- Top plate of a small humanoid's trunk. The robot hangs from it, and the neck stands on it.
- Datum: centreline, underside of the plate; x left, y back (mm).
- Trunk below: M4 threads at (±50, -36) and (±57, 14), round an opening 84 x 64.
- Shoulder blocks: M4 threads at (±75, 6).
- Neck servo on top: four M2.5 threads in its underside at (±8, -19) and (±8, 13).
- Two lifting eyes, M6 x 9, at (±85, -11). Either may carry the whole robot, 160 N.
- Brake resistor hanging below: M3 screws at (19.85, -13.7) and (-19.85, 7.7). It makes 1.5 kW for a tenth of a second in a landing and needs a heat sink.
- Neck wires rise at (-36, 18) through a rubber grommet with a 14 bore, and are tied down near (-38, -12).
- Two a year.

Lifting threads and a heat sink in one plate point to metal. Aluminium 6061-T6 takes M6 threads directly and carries heat away. One landing gives 150 J, which warms roughly 0.37 kg of plate by about half a kelvin.

The plate is 10 mm thick, so the eyes' 9 mm studs are engaged over their whole length. With 160 N on one eye, 28 mm outside the nearest trunk screw, the bending stress is 160 x 28 / 1,270 mm³ = 3.5 MPa. Thread depth sets the thickness, not strength.

It is milled from two sides. From above come the sunk M4 heads and a 2 mm chamfer round the edge. From below come the sunk screws for the neck servo, a pocket that thins the plate to 1.5 mm for the grommet, and another that leaves a 3 mm bridge between two holes for the cable tie.

The outline tapers to front and back and has 8 mm corner radii.

The part in FreeCAD (millimetres):

```python
"""Deck."""

import FreeCAD as App
import Part
from FreeCAD import Vector

NECK_Y = -26
CLEAR = {2.5: 2.9, 3: 3.4, 4: 4.5}  # clearance holes
SINK = {2.5: 5, 3: 6.2, 4: 7.5}  # counterbores
SERVO_ROWS = (7, 39)
SERVO_PAIR = 8
DECK_T, DECK_R, DECK_BEVEL, NECK_GRIP = 10, 8, 2, 4
DECK_OUTLINE = [(48, -52), (95, -23), (95, 9), (60, 37)]
DECK_SCREWS, DECK_BLOCK_SCREW, DECK_WAY, DECK_GRIP = [(50, -36), (57, 14)], (75, 6), (-36, 18), 5
DECK_ANCHOR, DECK_TIE_HOLES, DECK_TIE_D, DECK_TIE_ROOM = (-38, -12), [(-4.5, 0), (4.5, 0)], 4.5, 16
EYE_X = 85
EYE_Y = -11
BRAKE_Y = -3
BRAKE_HOLES = [(19.85, 10.7), (-19.85, -10.7)]
GROMMET_D = 18
GROMMET_WEB = 1.5
GROMMET_ROOM = 24
TIE_BRIDGE = 3


def paired(spots):
    """The spots and their mirror images across x = 0."""
    return [*spots, *((-x, y) for x, y in reversed(spots) if x)]


SERVO_SIDE_HOLES = [(x, y) for x in SERVO_ROWS for y in (-SERVO_PAIR, SERVO_PAIR)]


def prism(corners, z0, z1, radius):
    points = [Vector(x, y, z0) for x, y in corners]
    solid = Part.Face(Part.makePolygon(points + points[:1])).extrude(Vector(0, 0, z1 - z0))
    uprights = [e for e in solid.Edges if abs(e.CenterOfMass.z - (z0 + z1) / 2) < 1e-4]
    return solid.makeFillet(radius, uprights)


def holes(shape, spots, d, z0, z1):
    tools = [Part.makeCylinder(d / 2, abs(z1 - z0), Vector(x, y, min(z0, z1))) for x, y in spots]
    return shape.cut(tools)


def screw_holes(shape, spots, d, bottom, seat, top):
    shape = holes(shape, spots, CLEAR[d], bottom, seat)
    return holes(shape, spots, SINK[d], seat, top)


def grommet_seat(shape, spots, z, behind):
    """A wall whose outer face lies at z is thinned from behind to the grommet's groove."""
    shape = holes(shape, spots, GROMMET_D, z - GROMMET_WEB, z + 1)
    return holes(shape, spots, GROMMET_ROOM, behind, z - GROMMET_WEB)


def neck_screw_spots():
    return [(x, NECK_Y + y) for y, x in SERVO_SIDE_HOLES]


def deck_tie_holes():
    return [(DECK_ANCHOR[0] + x, DECK_ANCHOR[1] + y) for x, y in DECK_TIE_HOLES]


def brake_screw_spots():
    return [(x, BRAKE_Y - y) for x, y in BRAKE_HOLES]


part = prism(paired(DECK_OUTLINE), 0, DECK_T, DECK_R)
part = part.makeChamfer(DECK_BEVEL, [e for e in part.Edges if abs(e.CenterOfMass.z - DECK_T) < 1e-4])
part = screw_holes(part, paired([*DECK_SCREWS, DECK_BLOCK_SCREW]), 4, 0, DECK_GRIP, DECK_T)
part = screw_holes(part, neck_screw_spots(), 2.5, DECK_T, DECK_T - NECK_GRIP, 0)
part = holes(part, paired([(EYE_X, EYE_Y)]), 6, 0, DECK_T)
part = holes(part, brake_screw_spots(), 3, 0, DECK_T)
part = grommet_seat(part, [DECK_WAY], DECK_T, 0)
part = holes(part, [DECK_ANCHOR], DECK_TIE_ROOM, 0, DECK_T - TIE_BRIDGE)
part = holes(part, deck_tie_holes(), DECK_TIE_D, 0, DECK_T)

result = part.removeSplitter()
Part.show(result)
```
